This is the upper arm of a welding robot, 400 a year, joining shoulder and elbow reducers whose parallel axes are 680 mm apart. Measure depth outward from the shoulder's output face. That output is 160 mm across with twelve M10 threads on 134; the elbow's lies 28 mm further out, 118 across with twelve M8 on 96. The shoulder's output plate also has a 6 mm oil port, 60 mm from its centre toward the arm's rear edge, which the arm must shut on an 8 x 2 mm O-ring. Peak torques are 1,900 and 1,000 N m. A cable conduit runs inside, in at one joint and out at the other. Its clamp hangs on a 150 x 80 mm lid in the back, 360 mm from the shoulder. End-stop buffers meet the arm at radii 113 to 136 about the shoulder, 10 degrees either side of the centre line, and 81 to 103 about the elbow, 7 degrees either side. The shoulder's buffers lie 7 to 27 mm behind its output face, the elbow's from level with that same face to 15 mm outside it. Zeroing probes need a notch in the back 153 mm along, 14 off the centre line away from the rear edge, and another 560 mm along, 7.5 off it toward the rear edge. Folded back, the arm's rear edge nearly touches the column between 110 and 230 mm.

The arm must be stiff in bending and hollow for the conduit, so it is a closed box, sand cast in A356. The back and sides are 13 mm and the outer face 7. Its section modulus at the narrowest place is about 160 cm3, so 1,900 N m gives only 12 MPa.

Two large windows in the outer face do three jobs: the core stands in them, the conduit passes through them, and a driver reaches the output screws. Under those screws the back thickens into solid seats, 16 mm at the shoulder and 14 at the elbow, each with a 3 mm recess that centres it on the output.

The stop lugs are cast on, one pointing along the arm at each joint. A hand hole of 120 x 70 mm in the back takes the lid on a milled seat. A scoop across the rear edge clears the column. Both probe notches are V-grooves in small milled spots.

The part in FreeCAD (millimetres):

```python
"""Link arm. x runs from the shoulder's axis (A2) to the elbow's (A3), and the rear edge is toward +z.
The shoulder's output face is y = -60, and outward is -y."""

import math
import FreeCAD as App
import Part
from FreeCAD import Vector

LEAD_IN = 0.5
PITCH = {5: 0.8}
TAP_DRILL = {5: 4.2}
DRILL_POINT = 140
X, Y, Z = Vector(1, 0, 0), Vector(0, 1, 0), Vector(0, 0, 1)


def polar(radius, angle, centre=(0, 0)):
    return centre[0] + radius * math.cos(math.radians(angle)), centre[1] + radius * math.sin(math.radians(angle))


def ring(diameter, count, first=0):
    return [polar(diameter / 2, first + 360 * k / count) for k in range(count)]


def oblong(u0, v0, u1, v1, radius=0):
    return [(u0, v0, radius), (u1, v0, radius), (u1, v1, radius), (u0, v1, radius)]


def segment(inner, outer, first, last, corner):
    """The outline of a piece of a ring; its ends stand a corner radius beyond their angles."""
    half = (last - first) / 2
    inside, outside = ((*polar(r / math.cos(math.radians(half)), first + half), r) for r in (inner, outer))
    start, end = ([(*polar(corner, a + turn, polar(r, a)), corner) for r in (inner, outer)] for a, turn in ((first, -90), (last, 90)))
    return [*start, outside, *end[::-1], inside]


def side(x, y, z=0):
    """The side view (x, z) at y."""
    return App.Placement(Vector(x, y, z), App.Rotation(X, 90))


def level(z):
    return App.Placement(Vector(0, 0, z), App.Rotation())


SHOULDER_X, SHOULDER_Z = 260, 415
LINK_LENGTH = 680
MAIN_GEAR = {"output": 160, "output_bolts": ring(134, 12, 15)}
ELBOW_GEAR = {"output": 118, "output_bolts": ring(96, 12, 15)}
RECESS = 3  # depth of the pilot that takes a reducer's output
PORT_SEAT = (12, 1.5)
SHOULDER_GAUGE = (274, 568)  # x, z
LINK_HUBS = (104, 85)
LINK_WAIST = [(110, 91), (240, 79), (400, 74), (540, 70), (610, 75)]  # x, half width
LINK_FACE = [(-112, -97), (-50, -101), (10, -114), (75, -140), (150, -161), (270, -172), (480, -175), (595, -171), (675, -150), (730, -119), (772, -105)]  # x, y
LINK_BACK = [(-112, -64), (130, -64, 600), (420, -77, 600), (772, -77)]
LINK_PARTING, LINK_DRAFT, LINK_EDGE = -84, 3, 12
LINK_WALL, LINK_SKIN = 13, 7  # back and sides, face
LINK_SCOOP, SCOOP_LENGTH = [(110, 25), (146, 0, 30), (184, 0, 30), (230, 25)], 70
SCOOP_AT = App.Placement(Vector(0, -55, 31), App.Rotation(X, 28))
LINK_WINDOWS = [((0, 79), (90, 53)), ((642, 43), (686, 64))]  # two circles each: x, radius
LINK_A2, LINK_A3 = Vector(0, -60, 0), Vector(LINK_LENGTH, -88, 0)
LINK_FLOORS = (16, 14)
LINK_A3_FLOOR = [(540, -70), (540, -88), (620, -105, 40), (790, -105), (790, -70)]  # (x, y): the back wall thickens into the A3 seat
LINK_LUGS = [(0, (113.5, 136, -8.5, 8.5, 3), -34.5), (LINK_LENGTH, (87, 108, 175, 185, 3), -61.5)]  # meet the buffers: axis, segment, y
LINK_HATCH = Vector(360, -73, -12)
HATCH_DEEP = 19
HATCH_LID = (75, 40, 10)  # half length, half width, corner radius
HATCH_BOLTS = [(u, v) for u in (-67, 67) for v in (-28, 28)]
A2_GAUGED, A3_GAUGED = -90, -125  # where the feelers meet their notches
STRAP_GAUGE = (75, 94)


def drawn(outline, at):
    """The wire of an outline. The third size of a corner is its radius."""
    corners = []
    for before, (u, v, *size), after in zip([outline[-1], *outline[:-1]], outline, [*outline[1:], outline[0]]):
        here = Vector(u, v, 0)
        if size and size[0]:
            radius = size[0]
            a = (Vector(before[0], before[1], 0) - here).normalize()
            b = (Vector(after[0], after[1], 0) - here).normalize()
            half = a.getAngle(b) / 2
            back = radius / math.tan(half)
            middle = here + (a + b).normalize() * (radius / math.sin(half) - radius)
            corners.append((here + a * back, middle, here + b * back))
        else:
            corners.append((here, None, here))
    edges = []
    for (a, middle, b), following in zip(corners, [*corners[1:], corners[0]]):
        if middle is not None:
            edges.append(Part.Arc(a, middle, b).toShape())
        if (following[0] - b).Length > 1e-6:
            edges.append(Part.LineSegment(b, following[0]).toShape())
    wire = Part.Wire(edges)
    wire.Placement = at
    return wire


def prism(outline, at, way):
    return Part.Face(drawn(outline, at)).extrude(way)


def turned(profile, at):
    """Revolves a profile (radius, height) about the parallel to y through a point."""
    points = [Vector(r, h, 0) for r, h in [*profile, profile[0]]]
    return Part.Face(Part.makePolygon(points)).revolve(Vector(0, 0, 0), Y, 360).translated(at)


def disc(diameter, at, height):
    return Part.makeCylinder(diameter / 2, height, at, Y)


def boss(at, diameter, below, above=3):
    """A drafted round pad with machining stock."""
    return Part.makeCone(diameter / 2 + 0.04 * (below + above), diameter / 2, below + above, at - Y * below, Y)


def pilot(diameter, at):
    """The recess for a reducer's output, with its lead-in."""
    r = diameter / 2
    return turned([(0, 0), (r, 0), (r, RECESS - LEAD_IN), (r + LEAD_IN, RECESS), (0, RECESS)], at)


def drilled(at, spots, d, depth):
    return [disc(d, at + Vector(u, -depth, v), depth) for u, v in spots]


def tapped(at, spots, d, depth):
    core, deep = TAP_DRILL[d], depth + 2 * PITCH[d]
    tip = core / 2 / math.tan(math.radians(DRILL_POINT / 2))
    profile = [(0, 0), (d / 2, 0), (d / 2, -depth), (core / 2, -depth), (core / 2, -deep), (0, -deep - tip)]
    return [turned(profile, at + Vector(u, 0, v)) for u, v in spots]


def notch_room(depth=2, length=4):
    """A V-shaped groove along x with conical ends."""
    start = -length / 2
    groove = Part.Face(Part.makePolygon([Vector(start, -depth, 0), Vector(start, 0, -depth), Vector(start, depth, 0),
                                         Vector(start, -depth, 0)])).extrude(X * length)
    cone = Part.makeCone(0, depth, depth, Vector(0, 0, -depth), Z, 180)
    ends = [cone.rotated(Vector(0, 0, 0), Z, -90 * hand).translated(X * (hand * length / 2)) for hand in (1, -1)]
    return groove.fuse(ends).removeSplitter()


def link_notch(x, y, gauge, turn):
    """In the link arm's back, where a gauge comes to stand after that turn about the axis at x."""
    spot = App.Rotation(Z, turn).multVec(Vector(gauge[0], gauge[1], 0))
    at = Vector(x + spot.x, y, spot.y)
    along = App.Rotation(Y, -math.degrees(math.atan2(spot.y, spot.x)))
    place = App.Placement(at, along * App.Rotation(X, -90))
    return disc(16, at, 4), notch_room().transformed(place.toMatrix())


def link_plan(y, inset):
    """The link arm's waisted outline at y, with its draft."""
    inset += abs(y - LINK_PARTING) * math.tan(math.radians(LINK_DRAFT))
    low, high = (r - inset for r in LINK_HUBS)
    a, b = polar(low, 83), polar(high, 99, (LINK_LENGTH, 0))
    points = [a, *((x, half - inset) for x, half in LINK_WAIST), b]
    first, last = polar(1, -7), polar(1, 9)
    flanks = []
    for hand in (1, -1):
        flank = Part.BSplineCurve()
        flank.interpolate(Points=[Vector(x, y, hand * z) for x, z in points],
                          InitialTangent=Vector(first[0], 0, hand * first[1]),
                          FinalTangent=Vector(last[0], 0, hand * last[1]))
        flanks.append(flank.toShape())
    shoulder = Part.Arc(Vector(a[0], y, -a[1]), Vector(-low, y, 0), Vector(a[0], y, a[1])).toShape()
    elbow = Part.Arc(Vector(b[0], y, b[1]), Vector(LINK_LENGTH + high, y, 0), Vector(b[0], y, -b[1])).toShape()
    return Part.Wire([flanks[0], elbow, flanks[1], shoulder])


def looks_back(face):
    u0, u1, v0, v1 = face.ParameterRange
    return face.normalAt((u0 + u1) / 2, (v0 + v1) / 2).y > 0.5


def link_beam(inset=0, skin=0):
    levels = (-190, -72) if inset else (-190, LINK_PARTING, -50)
    beam = Part.makeLoft([link_plan(y, inset) for y in levels], True, True)

    points = [Vector(x, y + skin, -120) for x, y in LINK_FACE]
    crown = Part.BSplineCurve()
    crown.interpolate(points)
    rest = Part.makePolygon([points[-1], Vector(points[-1].x, -200, -120), Vector(points[0].x, -200, -120), points[0]])
    beam = beam.cut(Part.Face(Part.Wire([crown.toShape(), *rest.Edges])).extrude(Z * 240))
    face = min(beam.Faces, key=lambda f: f.CenterOfMass.y)
    beam = beam.makeFillet(LINK_EDGE - skin, face.Edges)

    back = [*((x, y - inset, *r) for x, y, *r in LINK_BACK), (LINK_BACK[-1][0], 0), (LINK_BACK[0][0], 0)]
    beam = beam.cut(prism(back, level(-120), Z * 240))
    scoop = [(x, high - inset, *r) for x, high, *r in LINK_SCOOP]
    beam = beam.cut(prism(scoop, SCOOP_AT, SCOOP_AT.Rotation.multVec(Z * SCOOP_LENGTH)))
    edges = [e for f in beam.Faces if looks_back(f) for e in f.Edges]
    rim = [e for e in edges if sum(e.isSame(other) for other in edges) == 1]
    return beam.makeFillet(5, rim)


def hatch_pad(below, above):
    """A drafted pad with machining stock."""
    wires = []
    for height, inset in ((-below, 0), (above, (below + above) * math.tan(math.radians(2)))):
        u, v, radius = (size - inset for size in HATCH_LID)
        wires.append(drawn(oblong(-u, -v, u, v, radius), side(LINK_HATCH.x, LINK_HATCH.y + height, LINK_HATCH.z)))
    return Part.makeLoft(wires, True, True)


def lug(x, sizes, y):
    inner, outer, first, last, corner = sizes
    foot = LINK_PARTING + 2
    grow = (y - foot) * math.tan(math.radians(2))
    return Part.makeLoft([drawn(segment(inner, outer, first, last, corner), side(x, y)),
                          drawn(segment(inner - grow, outer + grow, first, last, corner + grow), side(x, foot))], True, True)


def link_outside():
    pads = [boss(LINK_A2 + Y * RECESS, 188, 10), hatch_pad(8, 4), *(lug(*sizes) for sizes in LINK_LUGS)]
    return link_beam().fuse(pads).removeSplitter()


def egg(circles, y):
    """Two circles (x, radius) and their tangents."""
    (x0, r0), (x1, r1) = circles
    angle = math.degrees(math.acos((r0 - r1) / (x1 - x0)))
    (a, b), (c, d) = ([Vector(p[0], y, p[1]) for p in (polar(r, angle, (x, 0)), polar(r, -angle, (x, 0)))] for x, r in circles)
    return Part.Face(Part.Wire([Part.Arc(a, Vector(x0 - r0, y, 0), b).toShape(),
                                Part.LineSegment(b, d).toShape(),
                                Part.Arc(d, Vector(x1 + r1, y, 0), c).toShape(),
                                Part.LineSegment(c, a).toShape()]))


def link_room():
    windows = [egg(circles, LINK_PARTING - 2).extrude(Y * -115) for circles in LINK_WINDOWS]
    room = link_beam(LINK_WALL, LINK_SKIN).fuse(windows).removeSplitter()
    room = room.cut(prism(oblong(-110, -110, 82, 110, 30), side(0, LINK_A2.y), Y * -(LINK_FLOORS[0] + 3)))
    return room.cut(prism(LINK_A3_FLOOR, level(-90), Z * 180))


a2_seat, a2_notch = link_notch(0, -67, (SHOULDER_GAUGE[0] - SHOULDER_X, SHOULDER_GAUGE[1] - SHOULDER_Z), A2_GAUGED)
a3_seat, a3_notch = link_notch(LINK_LENGTH, -78.5, STRAP_GAUGE, -A3_GAUGED)

cuts = [
    disc(200, LINK_A2 + Y * RECESS, 4),
    pilot(MAIN_GEAR["output"], LINK_A2),
    disc(172, LINK_A3 + Y * RECESS, 9),
    pilot(ELBOW_GEAR["output"], LINK_A3),
    disc(156, LINK_A2 - Y * (LINK_FLOORS[0] + 4), 4),
    disc(114, LINK_A3 - Y * (LINK_FLOORS[1] + 4), 4),
    prism(oblong(-80, -45, 80, 45, 11), side(*LINK_HATCH), Y * 7),
    prism(oblong(-60, -35, 60, 35, 25), side(*LINK_HATCH), Y * -HATCH_DEEP),
    a2_seat,
    a3_seat,
]
holes = [
    *drilled(LINK_A2, MAIN_GEAR["output_bolts"], 11, LINK_FLOORS[0] + 3),
    *drilled(LINK_A3, ELBOW_GEAR["output_bolts"], 9, LINK_FLOORS[1] + 3),
    *drilled(LINK_A2, [(0, 60)], *PORT_SEAT),  # an O-ring shuts the A2 reducer's port
    *tapped(LINK_HATCH, HATCH_BOLTS, 5, 14),
    a2_notch,
    a3_notch,
]

result = link_outside().cut(link_room()).cut(cuts).cut(holes)
Part.show(result)
```
